Where a bicycle's brake or gear cable leaves its housing and runs bare along the frame, a small stop must hold the housing's end against the pull of the wire, up to 320 N. It sits on the outside of a 6061 frame tube; the housings are 4 and 5 mm thick with end caps just under 6 mm, the wires 1.2 and 1.6 mm, and a mechanic must be able to lay a wire in from the side without unthreading it. Five go on each bicycle, 150,000 a year, and they stand in rain and salt.

At 150,000 a year this should be one bar-turned piece with a single cross cut. I turn it from 9 mm 6061-T6 bar, 14 mm long, because it is welded to tubes of the same alloy.

A 6 mm socket, 9 mm deep, takes the capped housing and leaves a 1.5 mm wall. Behind it a short cone leads into a 2.5 mm hole for the wire. The cap presses on this cone, about 20 mm² seen along the wire, so 320 N gives a mean of only 16 MPa.

A 2 mm slot runs the whole length on the side away from the tube. It passes the 1.6 mm wire but not the 4 mm housing, so the wire lifts out sideways once the housing has been drawn back, while a seated housing stays put.

CAD program (FreeCAD, mm):

```python
"""Cable stop."""

import FreeCAD as App
import Part
from FreeCAD import Vector

STOP_D, STOP_L, STOP_FLOOR, HOUSING_HOLE, WIRE_HOLE, WIRE_SLOT = 9, 14, -2, 6, 2.5, 2  # the sockets take a housing with its end cap


def housing_socket(mouth, floor, end):
    """The corners of a drilled socket for a cable's housing, and of the wire's hole behind it."""
    return [(HOUSING_HOLE / 2, mouth), (HOUSING_HOLE / 2, floor), (WIRE_HOLE / 2, floor - 0.3 * (HOUSING_HOLE - WIRE_HOLE)), (WIRE_HOLE / 2, end)]


corners = [(STOP_D / 2, -STOP_L / 2), (STOP_D / 2, STOP_L / 2), *housing_socket(STOP_L / 2, STOP_FLOOR, -STOP_L / 2)]
profile = Part.makePolygon([Vector(x, 0, z) for x, z in corners + corners[:1]])
body = Part.Face(profile).revolve(Vector(0, 0, 0), Vector(0, 0, 1), 360)

slot = Part.makeBox(20, WIRE_SLOT, 60, Vector(0, -WIRE_SLOT / 2, -30))

result = body.cut(slot)
Part.show(result)
```
